A free-running support roller for stainless shells needs a core between its shaft and its soft tyre. The shaft is 25.03 mm in diameter with a key 8 mm wide standing 3 mm proud; the tyre has a bore of 80.1 mm and a width of 38 mm, centred on the roller, and is glued on. The roller turns between two fixed cheeks whose inner faces are 48 mm apart, carries up to 600 N indoors, and four are needed each year.

The hub has to fill the space from a 25 mm shaft to an 80.1 mm tyre. For four pieces, a solid body turned from C45 bar is the shortest way. It can be ground in the bore and holds a press fit.

The rim is 80 mm in diameter and 38 mm wide. It supports the tyre over its full width and leaves 0.05 mm all round for the glue.

Only a 44 mm nave runs on to 46 mm overall, 1 mm short of each cheek. That gives the shaft a long seat while the rim stays 5 mm clear of the cheeks.

The bore is ground to 25 mm, so the 25.03 mm shaft is pressed in. A broached keyway, 8 mm wide, takes the key and leaves 6 mm of the nave above it.

CAD program (build123d, mm):

```python
"""Roller hub."""

from build123d import *

CUT = Mode.SUBTRACT
LEAD_IN = 0.5
KEYS = {25: (8, 7, 28, 4), 20: (6, 6, 16, 3.5), 14: (5, 5, 16, 3)}  # DIN 6885 A by shaft: width, height, length, sunk
ROLLER_W = 38
HUB_D = 80
CHEEK_IN = 24


def block(x, y, z, mode=Mode.ADD):
    """A box; each size is a centred length or (from, to)."""
    ends = [sorted(s) if isinstance(s, (tuple, list)) else (-s / 2, s / 2) for s in (x, y, z)]
    with Locations(tuple(a for a, _ in ends)):
        Box(*(b - a for a, b in ends), align=Align.MIN, mode=mode)


def outline(corners):
    """A polygon; a third number rounds that corner."""
    points = [c[:2] for c in corners]
    if sum(a[0] * b[1] - a[1] * b[0] for a, b in zip(points, points[1:] + points[:1])) < 0:
        points.reverse()
    with BuildSketch(mode=Mode.PRIVATE) as sketch:
        Polygon(*points, align=None)
        for u, v, r in (c for c in corners if len(c) == 3):
            fillet(sketch.vertices().sort_by_distance((u, v, 0))[0], r)
    return sketch.sketch


def turned(profile, mode=Mode.ADD):
    """Revolves (diameter, z) corners about Z."""
    revolve(Plane.XZ * outline([(c[0] / 2, *c[1:]) for c in profile]), Axis.Z, mode=mode)


def keyway_to(d):
    return d / 2 - KEYS[d][3] + KEYS[d][1] + 0.3


half, nave, c = ROLLER_W / 2, CHEEK_IN - 1, LEAD_IN
side = [(25, nave - c), (25 + 2 * c, nave), (44, nave), (44, half), (HUB_D - 2 * c, half), (HUB_D, half - c)]
with BuildPart() as piece:
    turned(side + [(d, -z) for d, z in reversed(side)])
    block((0, keyway_to(25)), KEYS[25][0], 2 * nave, CUT)  # DIN 6885 keyway

result = piece.part
```
